Design the arm that carries one rotor of a folding drone and props up its nose. Datum: hinge axis, ground z 0, x along the open arm, y forward; mm.

- Frame slot: z 32.8 to 40.5. Inboard of a line from (8.3, 4.2) to (17.1, −4.2), stay below z 40.5.
- Stop walls: 4.1 from the axis in front when open; when folded 110° back, 4.36 behind at 4.5 out along the arm, where the wall begins, closing to 4.2 from 12 out. Round the axis the slot is clear to a radius of 4.9.
- Hinge cartridge, entering from below: 2 mm shaft to z 43; follower 5.9 diameter, 4.8 across flats, long side along x, sliding but turning with the arm; 4.6 spring; 4.5 collar up to z 39.2.
- Motor: bell 18 diameter and 6.7 high, its top at (66.6, 2.9, 50), leaning 3° backward, in a direction 21° inboard of −y; 16.4 base, seated 9.5 below; three M1.6 on a 12.2 circle, one outward.
- Three 0.8 leads and a 0.8 coaxial cable run to the hinge.
- Upright antenna, 3.8 x 26 x 0.4, low down.
- Thrust 1.6 N; standing load 0.5 N.
- Mark it for anticlockwise blades.
- 1,000,000 yearly.

Thrust puts 1.6 × 66.6 = 107 N mm on the hinge, and a limp arm would let the rotor shake. Glass-filled PA6-GF30 gives stiffness at low mass. Moulding forms hinge, beam, motor pod and leg in one piece.

The beam is 8.4 mm wide and hollowed from its rear face, leaving a front wall of about 1.1 mm. Leads are laid in from the side instead of threaded through, and a bonded cover then closes the section. A groove takes them round the back of the knuckle.

The knuckle is 7.5 mm high, with 0.1 mm free above and below in the slot. Its keyed bore, 6.0 by 4.9 mm, opens downward with a lead-in, so the cartridge goes in as one unit.

The root is thicker behind the knuckle, and as drawn it misses the full fold: 4.5 mm out it reaches 4.50 mm behind the axis, where the stop wall begins at 4.36. The arm stops about 2° short of 110°. The taper from root to beam must move 1 mm nearer the axis, which brings the root to 4.33 mm there.

The pod's floor is 1.2 mm thick and takes the motor screws from below. The leg tapers from 10.8 to 9.6 mm in width. Its inner face has a pocket for the antenna. One slide cores the channel and another the leg. A short groove on top marks the rotor's direction.

The part in CadQuery (millimetres):

```python
"""Right front arm, built about its hinge axis with the ground at z 0.

The rotor and pivot places below are measured from the drone's middle at ground level, x to the right and y toward the nose.
"""

import math
import cadquery as cq

FRONT_ROTOR, FRONT_CANT = (89, 62.3, 50), 3          # middle of the bell's top; it leans back
FRONT_PIVOT = (27.8, 36)
FRONT_SWEEP = 20.8
SHOULDER_Z = 40.5
POD_R, POD_RIM, POD_SEAT, POD_FLOOR = 9.7, 7.0, 9.5, 1.2      # radius; depths of rim and seat below the bell's top; thickness of the floor
ARM_HALF, ARM_TOP, ARM_UNDER = 4.2, 43.6, (32.9, 34.8)
KNUCKLE_R = 4.8
SLOT_Z = 32.8
LEG_ANGLE, LEG_SHIFT, LEG_TOP, LEG_BLEND_Z = 34, -1.2, 41.6, 28
LEG = {LEG_TOP: (8.25, 13.0, 10.8), 0: (8.25, 12.6, 9.6)}    # inner and outer face from the pod's middle, width
CAM_D = 5.9
CAM_FLATS = 4.8
HINGE_PIN = 2
FOLLOWER_H = 2
CAM_PLAY = 0.1
LEAD_IN = 0.3
CAM_Z = 32.3
COLLAR = (4.5, 0.5)
CAM_LEAD = 7                                         # degrees by which the cams would turn the open arms past their stops
SPRING_FITTED = 4.2
BASE_D = 16.4
MOTOR_PCD = 12.2

XY, XZ = cq.Plane.named("XY"), cq.Plane.named("XZ")
UP = cq.Vector(0, 0, 1)


def tan(degrees):
    return math.tan(math.radians(degrees))


def polar(radius, degrees):
    return radius * math.cos(math.radians(degrees)), radius * math.sin(math.radians(degrees))


def oblong(x, y, width, length, r=0):
    return [(x + i * width / 2, y + j * length / 2, r) for i, j in ((1, 1), (-1, 1), (-1, -1), (1, -1))]


def outline(points, z=0, inset=0, on=XY):
    """A closed wire through corners (x, y, radius), moved inward by inset."""
    spots, radii = [cq.Vector(p[0], p[1]) for p in points], [p[2] if len(p) > 2 else 0 for p in points]
    n = len(spots)
    hand = math.copysign(1, sum(spots[k - 1].cross(spots[k]).z for k in range(n)))
    marks = []
    for k, spot in enumerate(spots):
        come, go = (spot - spots[k - 1]).normalized(), (spots[(k + 1) % n] - spot).normalized()
        turn = math.atan2(come.cross(go).z, come.dot(go))
        if abs(turn) < 1e-6:
            continue
        left = cq.Vector(-come.y - go.y, come.x + go.x).normalized()
        spot = spot + left * (hand * inset / math.cos(turn / 2)) + cq.Vector(0, 0, z)
        r = max(radii[k] - inset * hand * math.copysign(1, turn), 0.15) if radii[k] else 0
        run, sag = r * abs(math.tan(turn / 2)), math.copysign(r / math.cos(turn / 2) - r, turn)
        marks.append([on.toWorldCoords(p) for p in ((spot - come * run, spot + left * sag, spot + go * run) if r else (spot,))])
    edges = []
    for mark, following in zip(marks, marks[1:] + marks[:1]):
        if len(mark) == 3:
            edges.append(cq.Edge.makeThreePointArc(*mark))
        edges.append(cq.Edge.makeLine(mark[-1], following[0]))
    return cq.Wire.assembleEdges(edges)


def stack(*wires):
    return cq.Workplane(obj=cq.Solid.makeLoft(list(wires), True))


def prism(points, z0, z1, draft=0, inset=0, on=XY):
    """An outline drawn out from z0 to z1; it narrows toward z1 by the draft."""
    if not draft:
        return cq.Workplane(obj=cq.Solid.extrudeLinear(outline(points, z0, inset, on), [], on.zDir * (z1 - z0)))
    return stack(outline(points, z0, inset, on), outline(points, z1, inset + abs(z1 - z0) * tan(draft), on))


def along(section, y0, y1, draft=0, inset=0):
    """A cross-section (x, z) drawn out along y."""
    return prism(section, -y0, -y1, draft, inset, XZ)


def block(x0, x1, y0, y1, z0, z1, on=XY):
    box = cq.Solid.makeBox(x1 - x0, y1 - y0, z1 - z0, cq.Vector(x0, y0, z0))
    return cq.Workplane(obj=box.moved(on.location))


def post(x, y, z0, z1, d, draft=0, on=XY):
    """A round boss or core pin of diameter d at z0; it narrows toward z1 by the draft."""
    foot, height = cq.Plane(on.toWorldCoords((x, y, z0)), on.xDir, on.zDir * math.copysign(1, z1 - z0)), abs(z1 - z0)
    if draft:
        solid = cq.Solid.makeCone(d / 2, d / 2 - height * tan(draft), height)
    else:
        solid = cq.Solid.makeCylinder(d / 2, height)
    return cq.Workplane(obj=solid.moved(foot.location))


FRONT_HINGE = cq.Plane(cq.Vector(*FRONT_PIVOT), cq.Vector(*polar(1, FRONT_SWEEP)), UP)     # x runs along the right front arm


def rotor_plane(centre, cant, lean, heading):
    """On the bell's top: z along the shaft, which leans toward lean; x toward heading."""
    up = cq.Vector(*polar(math.sin(math.radians(cant)), lean), math.cos(math.radians(cant)))
    ahead = cq.Vector(*polar(1, heading))
    return cq.Plane(centre, ahead - up * ahead.dot(up), up)


FRONT_SEAT = rotor_plane(FRONT_HINGE.toLocalCoords(cq.Vector(*FRONT_ROTOR)), FRONT_CANT, -90 - FRONT_SWEEP, 0)      # x points outward along the arm
FRONT_POD = FRONT_SEAT.toWorldCoords((0, 0, -8.4)).toTuple()[:2]
MOTOR_SCREWS = [polar(MOTOR_PCD / 2, a) for a in (0, 120, 240)]
LEG_FRAME = cq.Plane(cq.Vector(*FRONT_POD), cq.Vector(*polar(1, LEG_ANGLE)), UP)   # x points from the pod to the leg
LEG_FACE = cq.Plane(LEG_FRAME.toWorldCoords((LEG[0][0], LEG_SHIFT, 0)), LEG_FRAME.yDir, LEG_FRAME.xDir)   # on the leg's inner face; y up, z into the leg
LEG_COVER = (16.4, 8, 30)                            # height of its middle, width, length
ARM_COVER = [(9.4, 34.3, 0.5), (55.4, 35.8, 1), (55.4, 42.6, 1), (20.4, 42.6, 1), (17.4, 38.7, 1), (9.4, 38.7, 0.5)]
ARM_DRAFT, CAP_Z = 2, 33.8
ARM_FACE = cq.Plane(cq.Vector(0, -ARM_HALF + ARM_TOP * tan(ARM_DRAFT), 0), cq.Vector(1, 0, 0), cq.Vector(0, -1, -tan(ARM_DRAFT)))   # on the front arm's rear face; y up


def slab(seat, depth0, depth1, d=34):
    return post(0, 0, -depth0, -depth1, d, on=seat)


def bell_room(seat):
    """Clears the pod's rim and all above it."""
    profile = [(0, -POD_RIM), (POD_R + 0.4, -POD_RIM), (POD_R + 3, -POD_RIM + 2.2), (0, 0)]
    return cq.Workplane(cq.Plane(seat.origin, seat.xDir, seat.yDir * -1)).polyline(profile).close().revolve(360, (0, 0), (0, 1))


def motor_recess(seat, pod):
    """The pod's cup for the motor's base."""
    z = seat.origin.z
    return post(*pod, z - 4, z - 13, BASE_D + 1.1, 1).intersect(slab(seat, 2, POD_SEAT))


def motor_screw_holes(seat):
    middle = seat.toWorldCoords((0, 0, -POD_SEAT))
    holes = post(middle.x, middle.y, middle.z - 0.25, middle.z + 1, 5)
    for spot in MOTOR_SCREWS:
        p = seat.toWorldCoords((*spot, -POD_SEAT - POD_FLOOR / 2))
        holes = holes.add(post(p.x, p.y, p.z - 1.2, p.z + 1.2, 1.95))
    return holes


def keyed(d, flats, z0, z1, draft=0):
    """A round bar with two flats; its long side lies along x."""
    return post(0, 0, z0, z1, d, draft).intersect(prism(oblong(0, 0, 2 * d, flats), z0, z1, draft))


def follower_bore(mouth, floor):
    """Keys a cam follower, and leads it in."""
    d, flats = CAM_D + CAM_PLAY, CAM_FLATS + CAM_PLAY
    lead_in = keyed(d + 4 * LEAD_IN, flats + 4 * LEAD_IN, mouth - LEAD_IN, mouth + LEAD_IN, 45)
    return keyed(d, flats, mouth, floor).add(lead_in)


def root_step():
    """Above the front arm's root, where it passes under the top shell."""
    foot = cq.Plane(cq.Vector(8.3, ARM_HALF, 0), cq.Vector(0.955, 1, 0), cq.Vector(1, -0.955, 0))
    return prism([(-30, SHOULDER_Z - 0.1), (0, SHOULDER_Z - 0.1), (2.2, 46), (-30, 46)], -12, 26, on=foot)


def root_pocket():
    return prism([(3.2, 2.9, 0.4), (4.6, -2.9, 0.4), (12.2, -2.9, 0.4), (6.2, 2.9, 0.4)], SHOULDER_Z, SHOULDER_Z - 1.3)


def front_channel():
    """The hollow of the front arm, the cover's rebate, and the groove for the leads round the knuckle."""
    groove = along(oblong(3, 36.55, 18, 3.5), -6, -1.2, 0.6).cut(post(0, 0, 30, 42, 2 * KNUCKLE_R - 1.8))
    rebate = along(ARM_COVER, -6, 0, inset=-0.05).intersect(post(30, 38, 3, -0.9, 80, on=ARM_FACE))
    hollow = along(ARM_COVER, -5, 2.9, 0.6, 0.35)
    return hollow.add(along(oblong(7.6, 36.55, 6.6, 3.2, 0.4), -2, 2.8, 0.6)).add(rebate).add(groove)


def pod_cellar():
    """Under the front pod's floor: screw heads and leads, closed by the cap."""
    x, y = FRONT_POD
    room = post(x, y, CAP_Z - 1, 42, 16.4, 1).union(block(x - 13, x - 5, -1.6, 1.6, CAP_Z - 1, 42))
    return room.intersect(slab(FRONT_SEAT, POD_SEAT + POD_FLOOR, 25, 40)).add(cap_shape(CAP_Z - 1, CAP_Z + 0.9, 0.05))


def cap_shape(z0, z1, grow=0):
    x, y = FRONT_POD
    disc = post(x, y, z0, z1, 16.9 + 2 * grow).cut(block(8.0 + grow, 12, -9, 9, 20, 50, LEG_FRAME))
    return disc.union(prism(oblong(x - 9.4, 0, 8, 4, 0.8), z0, z1, inset=-grow))


def leg_lid(z0, z1, grow=0, on=XY):
    middle, width, length = LEG_COVER
    return stack(*(outline(oblong(0, middle, width - 2 * z * tan(LEG_ANGLE + 1.5), length - 0.12 * z, 0.7), z, -grow, on) for z in (z0, z1)))


def leg_hollow():
    """The antenna's pocket and the cover's rebate; their sides lean, as their core draws along the arm."""
    pocket = stack(outline(oblong(0, LEG_COVER[0], 6.2, 28.6, 0.5), 0.8, on=LEG_FACE), outline(oblong(-0.95, LEG_COVER[0], 4.2, 28.3, 0.5), 3.5, on=LEG_FACE))
    return pocket.add(leg_lid(-0.6, 0.9, 0.05, LEG_FACE))


def leg_pocket():
    pocket = prism(oblong(10.75, LEG_SHIFT, 2.5, 6.8, 0.7), 44, 35, 1, -0.1, LEG_FRAME)
    return pocket.add(prism(oblong(10.7, LEG_SHIFT, 1.0, 3, 0.2), 36, 32.4, on=LEG_FRAME))


def lead_hole(seat, depth):
    """In the pod's floor, on the side of the arm."""
    middle = seat.toWorldCoords((-6, 0, -POD_SEAT))
    return prism(oblong(0, 0, 3.2, 3.4, 1), 1, -depth, on=cq.Plane(middle, cq.Vector(seat.xDir.x, seat.xDir.y, 0), UP))


def arm_mark(at):
    return prism(oblong(at, 0.3, 0.8, 5, 0.35), ARM_TOP - 0.2, ARM_TOP + 1)


def leg_blend(web):
    """The pod's wall runs down into the leg on either side."""
    top, outer = CAP_Z + 0.7, POD_R + 0.03 - (44 - CAP_Z - 0.7) * tan(ARM_DRAFT)
    slope = (
        cq.Workplane(cq.Plane(LEG_FRAME.origin, LEG_FRAME.xDir, LEG_FRAME.yDir * -1))
        .polyline([(3.6, top), (8.6, LEG_BLEND_Z + 0.5), (12, LEG_BLEND_Z + 0.5), (12, top)])
        .close()
        .extrude(12, both=True)
    )
    return (
        post(*FRONT_POD, top, LEG_BLEND_Z, 2 * outer, 0.6)
        .union(prism(web, top, LEG_BLEND_Z, ARM_DRAFT, (LEG_TOP + 0.9 - top) * tan(ARM_DRAFT) + 0.02, LEG_FRAME))
        .intersect(slope)
        .cut(post(*FRONT_POD, top + 1, 25, 17, -0.6).add(block(0, 9.5, LEG_SHIFT - 4.2, LEG_SHIFT + 4.2, 20, 40, LEG_FRAME)))
    )


def front_arm():
    """The right front arm about its hinge; x runs along it."""
    x, y = FRONT_POD
    plan = [(0, ARM_HALF, 0), (0, -ARM_HALF - 0.5, 0), (4, -ARM_HALF - 0.5, 4), (7, -ARM_HALF, 6), (x - 8.2, -ARM_HALF, 5), (x - 2.5, y - 8.3, 0), (x - 2.5, y + 6.5, 0), (x - 6.5, y + 6.5, 0), (x - 10.6, ARM_HALF, 3)]
    under = along([(-6, ARM_UNDER[0]), (5, ARM_UNDER[0]), (x - 12, ARM_UNDER[1], 30), (x, CAP_Z + 0.3), (x, 25), (-6, 25)], -15, 15)

    def sides(edge):
        middle, tangent = edge.positionAt(0.5), edge.tangentAt(0.5)
        return 0.1 < middle.x < x - 2.6 and abs(tangent.x) > 0.3 and abs(tangent.z) < 0.3 and middle.y < y + 6.4

    beam = prism(plan, ARM_TOP, 31, ARM_DRAFT).cut(under).edges().filter(sides).fillet(0.8)
    pod = post(x, y, 44, CAP_Z, 2 * POD_R + 0.1, ARM_DRAFT).edges("<Z").fillet(0.6)
    sections = [outline([(LEG[z][1], LEG_SHIFT + k * LEG[z][2] / 2, 1.8) for k in (-1, 1)] + [(LEG[z][0], LEG_SHIFT + k * LEG[z][2] / 2, 0.5) for k in (1, -1)], z, on=LEG_FRAME) for z in LEG]
    leg = stack(*sections).edges("<Z or >Z").fillet(0.45)
    web = [(11, LEG_SHIFT + 5.1, 0), (7.7, LEG_SHIFT + 5.7, 3), (4, 8, 0), (1, -9.3, 0), (7.6, LEG_SHIFT - 5.6, 8), (11, LEG_SHIFT - 5.1, 0)]
    ceiling = COLLAR_Z + COLLAR[1] + 0.2
    return (
        beam.union(post(0, 0, SLOT_Z + 0.1, SHOULDER_Z - 0.1, 2 * KNUCKLE_R - 0.2, -0.6))
        .union(pod)
        .union(leg.add(prism(web, LEG_TOP + 0.9, CAP_Z + 0.5, ARM_DRAFT, on=LEG_FRAME)).add(leg_blend(web)))
        .cut(bell_room(FRONT_SEAT).add(root_step()))
        .cut(motor_recess(FRONT_SEAT, FRONT_POD).add(pod_cellar()).add(motor_screw_holes(FRONT_SEAT)).add(lead_hole(FRONT_SEAT, 2)))
        .cut(front_channel().add(leg_hollow()).add(leg_pocket()).add(root_pocket()))
        .cut(follower_bore(SLOT_Z + 0.1, ceiling).add(post(0, 0, 30, 42, HINGE_PIN + 0.1)))
        .cut(arm_mark(x - 13.6))
    )


RIB_FLANK = 30
CAM_RISE = CAM_D / 2 * math.sin(math.radians(CAM_LEAD)) * tan(RIB_FLANK)
COLLAR_Z = CAM_Z + CAM_RISE + 0.01 + FOLLOWER_H + SPRING_FITTED

result = front_arm()
```
